Body of a twin-piston air cylinder. Datum: centre of the rear face, y forward.
- Front face at y = 77; section within 52 x 19 mm, flat underneath.
- Two 10 mm pistons at x = ±10; seals and guide rings sweep y = 12.9 to 47.4.
- Rear plugs: 11 mm heads, 3 mm deep.
- Front cartridges: 11 mm bodies from y = 52.4, 12 mm collars from 67.6. Their O-rings measure 11.4 mm free. Retaining rings, 12.6 x 0.6 mm, sit at y = 75.1 and take 330 N outward.
- M3 stop screw, centred, 15 mm into the front face; takes 500 N inward.
- M3 cap screws (head 5.5 x 3) from above, at y = 13.5 and 53.5.
- M5 fittings, 10 mm hexagon, both sides, at y = 9 and 49.5; each level feeds both bores.
- Round C-slot switches (3.6 mm base, 3.1 mm throat), above and below.
- 8 bar; 5,000 a year.

Switches above and below mean four undercut slots along the whole body. That calls for an extruded profile; 6063 extrudes cleanly and anodises to a hard bore. The profile is sawn, then machined and honed.

The section is 46 x 17 mm. Each slot leans 15 degrees outward and leaves 2.0 mm of wall to the bore. At the retaining-ring groove only 0.7 mm is left, but no pressure reaches there.

Each bore steps from 12 to 11 to 10 mm at the front. The 11.4 mm O-ring therefore passes the ring groove freely, and the piston seal passes the cross drilling in the wider 11 mm seat. Lead-ins at 30 degrees start every step.

One 2.5 mm drilling at each level runs from side to side through both bores, so either side can be piped. Port faces are 12 mm across and sunk 1.2 mm. The web between the bores is 10 mm thick, narrowing to 8 mm at the mouths, and holds both mounting screws and the 15.8 mm deep stop thread.

The part in FreeCAD (millimetres):

```python
"""Housing. Origin: the middle of the rear face."""

import math
import FreeCAD as App
import Part
from FreeCAD import Vector

BORE = 10
STROKE = 30
M3, M4, M5 = 3, 4, 5
TAP_DRILL = {M3: 2.5, M4: 3.3, M5: 4.2}
M3_CLEAR = 3.4
THREAD_MOUTH = 0.1  # countersink round a tapped hole
EDGE = 0.1  # broken edges of the end faces
LEAD, LEAD_ANGLE = 0.2, 30  # lead-in for seals and press fits, measured on the radius
WIDTH, HEIGHT, LENGTH = 46, 17, 77
BORE_PITCH = 20
CROWN_R, CROWN_DROP, CORNER_R = 20, 0.3, 0.2
SLOT_X, SLOT_Z, SLOT_LEAN = 16.35, 6.1, 15
SLOT_R, SLOT_FLARE, SLOT_THROAT = 1.8, 7, 3.1
SLOT_SHOULDER, SLOT_RAKE, SLOT_ROOT_R, SLOT_LIP_R = 1.1, 15, 0.25, 0.15
MOUNT_Y, MOUNT_PITCH, MOUNT_CBORE, MOUNT_EDGE = 13.5, 40, 6.5, 0.15
CBORE_DEPTH = 3.3
PORT_Y, PORT_PITCH = 9, 40.5
PORT_FACE, PORT_FACE_DEPTH, PORT_THREAD, PORT_DRILLED = 12, 1.2, 4.7, 5.9
AIRWAY = 2.5
SEAT = 11
MOUTH, SEAT_PAST_AIRWAY = 12, 0.15
O_RING_LEAD, SEAL_LEAD = 0.25, 0.4  # each lead-in opens wider than the seal that enters it
PLUG_HEAD = 3
PLUG_LENGTH = 6
BUMPER_T = 2
REAR_GAP = 0.8  # left between each rear plug and the bumper behind its piston when the stop screw, right in, ends the return stroke
FRONT_BUMPER_T = 4
HOLDER_STUB = 1.3
HOLDER_FLANGE = 1
MAGNET_T = 2
MAGNET_PLAY = 0.1
PISTON_LAND = 0.8
PISTON_FRONT_LAND = 1
GUIDE_GROOVE_W = 2.1
PISTON_GROOVE_W = 1.8
COLLAR_LENGTH = 7
WASHER_T = 0.5
RING_D = 12.6
RING_GROOVE_W, RING_LAND = 0.7, 1.2
STOP_THREAD, STOP_DRILLED = 15.8, 16.6
DRILL_POINT = 140
MOUNTS_Y = (MOUNT_Y, MOUNT_Y + MOUNT_PITCH)
PORTS_Y = (PORT_Y, PORT_Y + PORT_PITCH)
HOLDER_LENGTH = HOLDER_STUB + HOLDER_FLANGE
HEAD_Z = HOLDER_LENGTH + MAGNET_T + MAGNET_PLAY
PISTON_GROOVE_Z = HEAD_Z + PISTON_LAND
GUIDE_GROOVE_Z = PISTON_GROOVE_Z + PISTON_GROOVE_W + PISTON_LAND
PISTON_LENGTH = GUIDE_GROOVE_Z + GUIDE_GROOVE_W + PISTON_FRONT_LAND
PISTON_Y = PLUG_LENGTH + REAR_GAP + BUMPER_T - HOLDER_STUB
BUMPER_Y = PISTON_Y + PISTON_LENGTH
CARTRIDGE_Y = BUMPER_Y + FRONT_BUMPER_T + STROKE
RING_Y = LENGTH - RING_LAND - RING_GROOVE_W
WASHER_Y = RING_Y - WASHER_T
CARTRIDGE_LENGTH = WASHER_Y - CARTRIDGE_Y
COLLAR_Z = CARTRIDGE_LENGTH - COLLAR_LENGTH
MOUTH_DEPTH = LENGTH - CARTRIDGE_Y - COLLAR_Z
FRONT_SEAT_DEPTH = LENGTH - PORTS_Y[1] + AIRWAY / 2 + SEAT_PAST_AIRWAY
REAR_STEPS = ((SEAT, 0, PLUG_HEAD, EDGE), (BORE, PLUG_HEAD, LENGTH / 2, LEAD))
FRONT_STEPS = ((MOUTH, 0, MOUTH_DEPTH, LEAD), (SEAT, MOUTH_DEPTH, FRONT_SEAT_DEPTH, O_RING_LEAD), (BORE, FRONT_SEAT_DEPTH, LENGTH / 2, SEAL_LEAD))


def point_length(d):
    return d / 2 / math.tan(math.radians(DRILL_POINT / 2))


def drilled(origin, direction, d, depth, mouth=0.0, point=False):
    """The tool for a hole that goes from origin along direction, with a 45 degree chamfer of width mouth."""
    hole = Part.makeCylinder(d / 2, depth, origin, direction)
    if mouth:
        hole = hole.fuse(Part.makeCone(d / 2 + mouth, d / 2, mouth, origin, direction))
    if point:
        hole = hole.fuse(Part.makeCone(d / 2, 0, point_length(d), origin + direction * depth, direction))
    return hole


def tapped(origin, direction, size, thread, depth, point=True):
    """The tool for a blind tapped hole that goes from origin along direction."""
    thread_part = drilled(origin, direction, size, thread, THREAD_MOUTH)
    core = drilled(origin, direction, TAP_DRILL[size], depth, point=point)
    return thread_part.fuse(core)


def bore_steps(rows):
    """The (radius, depth) corners of a stepped bore, from its end face inwards."""
    corners = []
    for d, start, stop, lead in rows:
        corners.append((d / 2 + lead, start))
        corners.append((d / 2, start + lead / math.tan(math.radians(LEAD_ANGLE))))
        if stop < LENGTH / 2:
            corners.append((d / 2, stop))
    return corners


def arc(center, start, end):
    """The shorter arc from start to end."""
    radius = start.distanceToPoint(center)
    middle = center + ((start - center) + (end - center)).normalize() * radius
    return Part.Arc(start, middle, end).toShape()


def rounded(points, radii):
    """The edges of an open polyline with its inner corners rounded."""
    edges, start = [], points[0]
    for before, corner, after, r in zip(points, points[1:], points[2:], radii):
        u, v = (before - corner).normalize(), (after - corner).normalize()
        half = u.getAngle(v) / 2
        first = corner + u * (r / math.tan(half))
        last = corner + v * (r / math.tan(half))
        center = corner + (u + v).normalize() * (r / math.sin(half))
        edges += [Part.LineSegment(start, first).toShape(), arc(center, first, last)]
        start = last
    edges.append(Part.LineSegment(start, points[-1]).toShape())
    return edges


def slot_side(side):
    """The corners of one side of a sensor slot, upright, about the centre of its round base."""
    half = SLOT_THROAT / 2
    flare, rake, lean = (math.radians(a) for a in (SLOT_FLARE, SLOT_RAKE, SLOT_LEAN))
    base = Vector(SLOT_R * math.cos(flare), 0, -SLOT_R * math.sin(flare))
    shoulder = Vector(half, 0, SLOT_SHOULDER)
    wall = Vector(math.sin(flare), 0, math.cos(flare))
    normal = Vector(math.sin(rake), 0, math.cos(rake))
    root = base + wall * (normal.dot(shoulder - base) / normal.dot(wall))
    # The throat ends at the top face of the housing
    top = Vector(half, 0, (HEIGHT / 2 - SLOT_Z + side * half * math.sin(lean)) / math.cos(lean))
    return [Vector(side * p.x, 0, p.z) for p in (base, root, shoulder, top)]


def housing_sketch():
    """The outline of the extruded profile."""
    land = Vector(WIDTH / 2 - math.sqrt(CROWN_DROP * (2 * CROWN_R - CROWN_DROP)), 0, HEIGHT / 2)
    slot = App.Placement(Vector(SLOT_X, 0, SLOT_Z), App.Rotation(Vector(0, 1, 0), SLOT_LEAN))
    left = [slot.multVec(p) for p in slot_side(-1)]
    right = [slot.multVec(p) for p in slot_side(1)]
    radii = (SLOT_ROOT_R, SLOT_LIP_R, SLOT_LIP_R)
    quarter = rounded(left + [Vector(0, 0, HEIGHT / 2)], radii)
    quarter.append(arc(slot.Base, left[0], right[0]))
    quarter += rounded(right + [land], radii)

    # Crown and rounded corner
    crown = land - Vector(0, 0, CROWN_R)
    corner_x = WIDTH / 2 - CORNER_R
    corner_z = crown.z + math.sqrt((CROWN_R - CORNER_R) ** 2 - (corner_x - crown.x) ** 2)
    corner = Vector(corner_x, 0, corner_z)
    crown_end = crown + (corner - crown).normalize() * CROWN_R
    side_end = corner + Vector(CORNER_R, 0, 0)
    quarter += [
        arc(crown, land, crown_end),
        arc(corner, crown_end, side_end),
        Part.LineSegment(side_end, Vector(WIDTH / 2, 0, 0)).toShape(),
    ]

    upper = quarter + [e.mirror(Vector(0, 0, 0), Vector(1, 0, 0)) for e in quarter]
    edges = upper + [e.mirror(Vector(0, 0, 0), Vector(0, 0, 1)) for e in upper]
    return Part.Face(Part.Wire(Part.sortEdges(edges)[0]))


housing = housing_sketch().extrude(Vector(0, LENGTH, 0)).removeSplitter()
end_edges = [e for e in housing.Edges if abs(e.CenterOfMass.y - LENGTH / 2) > LENGTH / 4]
housing = housing.makeChamfer(EDGE, end_edges)

# Honed bores, with their seats and a lead-in at each step
profile = [Vector(0, 0, 0)]
profile += [Vector(0, y, r) for r, y in bore_steps(REAR_STEPS)]
profile += [Vector(0, LENGTH - y, r) for r, y in reversed(bore_steps(FRONT_STEPS))]
profile += [Vector(0, LENGTH, 0), Vector(0, 0, 0)]
bore = Part.Face(Part.makePolygon(profile)).revolve(Vector(0, 0, 0), Vector(0, 1, 0), 360)
for x in (-BORE_PITCH / 2, BORE_PITCH / 2):
    housing = housing.cut(bore.translated(Vector(x, 0, 0)))

# Grooves for the retaining rings
for x in (-BORE_PITCH / 2, BORE_PITCH / 2):
    housing = housing.cut(Part.makeCylinder(RING_D / 2, RING_GROOVE_W, Vector(x, RING_Y, 0), Vector(0, 1, 0)))

# Mounting holes
for y in MOUNTS_Y:
    top, down = Vector(0, y, HEIGHT / 2), Vector(0, 0, -1)
    housing = housing.cut(drilled(top, down, MOUNT_CBORE, CBORE_DEPTH, MOUNT_EDGE))
    housing = housing.cut(drilled(top, down, M3_CLEAR, HEIGHT))

# Ports and cross drillings
for side in (-1, 1):
    for y in PORTS_Y:
        face, out = Vector(side * (WIDTH / 2 - PORT_FACE_DEPTH), y, 0), Vector(side, 0, 0)
        housing = housing.cut(Part.makeCylinder(PORT_FACE / 2, PORT_FACE_DEPTH, face, out))
        housing = housing.cut(tapped(face, out * -1, M5, PORT_THREAD, PORT_DRILLED, point=False))
for y in PORTS_Y:
    housing = housing.cut(Part.makeCylinder(AIRWAY / 2, WIDTH, Vector(-WIDTH / 2, y, 0), Vector(1, 0, 0)))

# Thread for the stop screw
housing = housing.cut(tapped(Vector(0, LENGTH, 0), Vector(0, -1, 0), M3, STOP_THREAD, STOP_DRILLED))

result = housing
Part.show(result)
```
